- Holds a camera and two lamps on the front of a spraying drone, and keeps spray out. 1,000 a year.
- Datum: centre of the lead hole in the body's front wall; z forward, y up.
- Wall: flat for 58 mm to each side, then it falls away. 10 mm lead hole at the datum; 3.4 mm screw holes at x = ±16, y = 14, reached only from inside the body.
- A canopy lip above y = 23 stands 2.5 mm proud of the wall.
- Lamp board: 126 x 32 x 1.6 mm with round ends, its back at z = 12, holes at x = ±25 for 2.9 mm tapping screws.
- Front plate: 132.7 x 42.7 mm with round ends, its back at z = 28.5, bonded in.
- A grommet for a 12 mm hole in a 2 mm wall seals the leads. Its flange is 15 mm across and 1.5 thick.
- Sun, pesticide, hosing.

This is an open box in full sun, so I mould it in ASA, which weathers well. It is 136 x 46 mm at the front and 32 deep, with 1 degree of draft towards the back. A rebate 3.5 mm deep takes the front plate on a 1 mm step.

The body's screws come from behind, so two 8 mm bosses hold M3 inserts in blind holes, through which nothing can leak into the box. Two 6.5 mm posts carry the board at z = 12; their 2.4 mm holes suit the tapping screws.

The grommet sits in a recess 1.2 mm deep in the back. Its 1.5 mm flange stands 0.3 proud and is squeezed against the body round the lead hole. The floor is raised by the same 1.2 mm inside, so the wall there stays 2 mm.

A raised pad on the top starts 3.5 mm from the wall and so clears the canopy's lip.

CAD program (OpenSCAD, mm):

```openscad
// Nose housing. Its z looks forward, its y up.

$fn = 96;

DRAFT = 0.6;
NOSE_W = 136;
NOSE_H = 46;
NOSE_DEPTH = 32;
NOSE_WALL = 2;
NOSE_STEP_ROUND = 0.5;
FACE_Z = 28.5;
LAMP_SCREW_X = 25;
LAMP_BOARD_Z = 12;
NOSE_SCREWS = [[-16, 14], [16, 14]];
NOSE_HOLE = 12;
NOSE_RECESS = 1.2;

PAD_X = 28;
PAD_RISE = 1.5;
PAD_Z = 3.5;  // ends before the canopy's lip

inner = 2 * NOSE_WALL;
posts = [[-LAMP_SCREW_X, 0], [LAMP_SCREW_X, 0]];
eps = 0.01;

function arc(x, y, r, from, to, steps = 16) =
    [for (i = [0:steps]) let (a = from + (to - from) * i / steps) [x + r * cos(a), y + r * sin(a)]];

// Puts a round shape at both ends of the nose and fills the length between them.
module stadium() {
    hull()
        for (x = [-1, 1] * (NOSE_W - NOSE_H) / 2)
            translate([x, 0, 0]) children();
}

// A round pocket that opens at z = 0, narrows upward and has a rounded corner at its end.
module pocket(d, depth, draft, corner) {
    x = d / 2 - (depth - corner) * tan(draft) - corner / cos(draft);
    rotate_extrude()
        polygon(concat(
            [[0, -eps], [d / 2 + eps * tan(draft), -eps]],
            arc(x, depth - corner, corner, draft, 90),
            [[0, depth]]
        ));
}

// A boss that has this diameter at z = 0, narrows upward and has a fillet around its foot.
module boss(d, height, draft, foot = NOSE_WALL / 2) {
    x = d / 2 - foot * tan(draft) + foot / cos(draft);
    rotate_extrude()
        polygon(concat(
            [[0, -eps], [x, -eps]],
            arc(x, foot, foot, 270, 180 + draft),
            [[d / 2 - height * tan(draft), height], [0, height]]
        ));
}

// The flat pad on top of the nose, with fillets where it meets the wall.
module pad() {
    r = NOSE_STEP_ROUND;
    t = tan(1);
    y0 = NOSE_H / 2 - 2;
    y1 = NOSE_H / 2 + PAD_RISE;
    foot_y = NOSE_H / 2 - (NOSE_DEPTH - PAD_Z + r) * t + r / cos(1);
    intersection() {
        // drafted sides and face
        for (side = [0, 1])
            mirror([side, 0, 0])
                multmatrix([
                    [1, 0, t, -NOSE_DEPTH * t],
                    [0, 1, t, -NOSE_DEPTH * t],
                    [0, 0, 1, 0],
                    [0, 0, 0, 1]
                ])
                    linear_extrude(NOSE_DEPTH)
                        polygon(concat(
                            [[-1, y0], [PAD_X + r, y0]],
                            arc(PAD_X + r, NOSE_H / 2 + r, r, 270, 180),
                            [[PAD_X, y1], [-1, y1]]
                        ));
        // lower end
        rotate([90, 0, 90])
            linear_extrude(2 * PAD_X + 4, center = true)
                polygon(concat(
                    [[y0 - 1, NOSE_DEPTH + 1], [y0 - 1, PAD_Z - r + r * sin(1)]],
                    arc(foot_y, PAD_Z - r, r, 179, 90),
                    [[y1 + 1, PAD_Z], [y1 + 1, NOSE_DEPTH + 1]]
                ));
    }
}

module shell() {
    difference() {
        union() {
            stadium()
                cylinder(h = NOSE_DEPTH, r1 = NOSE_H / 2 - NOSE_DEPTH * tan(1), r2 = NOSE_H / 2);
            pad();
        }
        translate([0, 0, NOSE_DEPTH]) mirror([0, 0, 1]) {
            stadium()
                pocket(NOSE_H - inner - 1, NOSE_DEPTH - NOSE_WALL, 1, NOSE_WALL / 2);
            stadium()
                pocket(NOSE_H - inner + 1, NOSE_DEPTH - FACE_Z, 1, NOSE_STEP_ROUND);
        }
    }
}

difference() {
    union() {
        shell();
        translate([0, 0, NOSE_WALL]) {
            for (p = posts)
                translate(p) boss(6.5, LAMP_BOARD_Z - NOSE_WALL, 1);
            for (p = NOSE_SCREWS)
                translate(p) boss(8, 8 - NOSE_WALL, 1);
            boss(NOSE_HOLE + 8, NOSE_RECESS, 5);
        }
    }
    pocket(NOSE_HOLE + 4.5, NOSE_RECESS, 5, NOSE_STEP_ROUND);
    for (p = posts)
        translate([p[0], p[1], NOSE_WALL])
            cylinder(
                h = LAMP_BOARD_Z - NOSE_WALL + eps,
                d1 = 2.4 - 2 * (LAMP_BOARD_Z - NOSE_WALL) * tan(DRAFT),
                d2 = 2.4
            );
    for (p = NOSE_SCREWS)
        translate([p[0], p[1], -eps]) cylinder(h = 6.2 + eps, d = 4);
    translate([0, 0, -eps])
        cylinder(h = NOSE_WALL + NOSE_RECESS + 2 * eps, d = NOSE_HOLE);
}
```
